200,000 a year of a small gear, two in each robot vacuum cleaner. It takes the drive from one gear and hands it on to the wheel axle's gear, in a greased case.

Heights are from the case's joint. The gear turns on a fixed 2 mm steel pin between bosses at 2.5 and 11.3 mm. On one side, 16.2 mm away, is the driving pinion: module 0.6, 11 teeth, profile shift +0.4, from 2.3 to 5.7 mm. On the other, 16.4 mm away, is the axle's gear: module 0.8, 32 teeth, shift −0.45, from 5.8 to 11.2 mm.

The axle itself is 5 mm thick and passes through the level of the driving pinion. Its bush has a 12 mm flange that ends at 2.0 mm. At the worst moment the axle takes 0.45 N·m; normally it turns at 85 rpm.

The centre distances settle the teeth. With module 0.6, 2 × 16.2/0.6 − 11 gives 43; with module 0.8, 2 × 16.4/0.8 − 32 gives 9. A wheel and a pinion in one moulding need no joint between them. Acetal runs well on a steel pin. Both mating gears are acetal too, a pair that wears and squeaks when dry, so the teeth need the case's grease.

The large wheel has a shift of −0.4 to match its pinion. Its tips then reach 13.26 mm and pass the 5 mm axle with 0.6 mm to spare. It is 2.8 mm wide. At the peak it carries 0.127 N·m, or 9.8 N at the teeth, about 19 MPa.

The 9-tooth pinion has a shift of +0.45, which thickens its roots. It covers the axle gear's full 5.4 mm, where the force is 35 N.

The gear is 8.6 mm long, with 0.2 mm of end play, and its bore is 2.08 mm. The wheel's web is cored to 1.8 mm, and the gate is on the web, near the hub, so that the plastic fills the teeth evenly.

CAD program (FreeCAD, mm):

```python
"""Second wheel gear. Its large wheel stands on z = 0, which is 2.6 mm above the case's joint.

SECOND_GEAR_X counts from the robot's middle, where the joint is at 117.8."""

import math
import FreeCAD as App
import Part
from FreeCAD import Vector


def polar(r, angle):
    return Vector(r * math.cos(math.radians(angle)), r * math.sin(math.radians(angle)), 0)


DRAFT = 0.6  # on the walls of the web's recess; teeth and bore are straight
SIDES = (-1, 1)  # the two flanks of a tooth
WHEEL_MODULE, WHEEL_TEETH, WHEEL_SHIFT = 0.6, (11, 43), 0.4  # two like stages
FINAL_MODULE, FINAL_TEETH, FINAL_SHIFT = 0.8, (9, 32), 0.45  # and a coarser one at the axle
SECOND_GEAR_X = (120.4, 123.2, 129)
GEAR_PIN_D = 2
WEB_T = 1.8
BACKLASH = 0.1


def contour(*points):
    """A closed outline of lines and arcs: a point in a list of its own is the middle of an arc."""
    edges = []
    for a, b, c in zip(points, [*points[1:], points[0]], [*points[2:], *points[:2]]):
        if isinstance(a, list):
            continue
        if isinstance(b, list):
            edges.append(Part.Arc(a, b[0], c).toShape())
        else:
            edges.append(Part.LineSegment(a, b).toShape())
    return Part.Face(Part.Wire(edges))


def teeth(module, count, shift=0, gap_first=False):
    """An involute gear's outline, 20 degrees, with round roots and a tooth (or a gap) on +x."""
    pressure, pitch_r = math.radians(20), module * count / 2
    base = pitch_r * math.cos(pressure)
    root = pitch_r - (1.25 - shift) * module
    tip = pitch_r + (1 + shift - 0.12 * (count < 12)) * module
    thick = module * (math.pi / 2 + 2 * shift * math.tan(pressure)) - BACKLASH * (0.25 if count < 17 else 0.75)

    def involute(r):
        a = math.acos(min(base / r, 1))
        return math.tan(a) - a

    def half(r):
        return math.degrees(thick / 2 / pitch_r + involute(pitch_r) - involute(r))

    foot = root + 0.25 * module
    start = base if base - foot > 0.1 else foot
    radii, points = (start, start + 0.45 * (tip - start), tip), []
    for k in range(count):
        a = 360 / count * (k + 0.5 * gap_first)
        up, down = [[polar(r, a + s * half(r)) for r in radii] for s in SIDES]
        feet = [[polar(foot, a + s * half(start))] if start > foot else [] for s in SIDES]
        points += [*feet[0], up[0], [up[1]], up[2], down[2], [down[1]], down[0], *feet[1], [polar(root, a + 180 / count)]]
    return contour(*points)


def web(module, count, hub_d, depth):
    """The ring that is cored out between a gear's hub and rim."""
    rim_r, hub_r = module * (count - 7.5) / 2, hub_d / 2
    taper = depth * math.tan(math.radians(DRAFT))
    return Part.makeCone(rim_r, rim_r - taper, depth).cut(Part.makeCone(hub_r, hub_r + taper, depth))


def compound_gear(large, small, width, length):
    """A wheel on z = 0 that takes the drive from -x, and a pinion above it that passes it on to +x; each is (module, teeth, shift)."""
    wheel = teeth(*large, gap_first=large[1] % 2 == 0).extrude(Vector(0, 0, width))
    pinion = teeth(*small).translated(Vector(0, 0, width)).extrude(Vector(0, 0, length - width))
    gear = wheel.fuse(pinion).removeSplitter()
    if width > 2:
        gear = gear.cut(web(*large[:2], 6, width - WEB_T))
    return gear.cut(Part.makeCylinder((GEAR_PIN_D + 0.08) / 2, length))


start, face, end = SECOND_GEAR_X

result = compound_gear((WHEEL_MODULE, WHEEL_TEETH[1], -WHEEL_SHIFT), (FINAL_MODULE, FINAL_TEETH[0], FINAL_SHIFT), face - start, end - start)
Part.show(result)
```
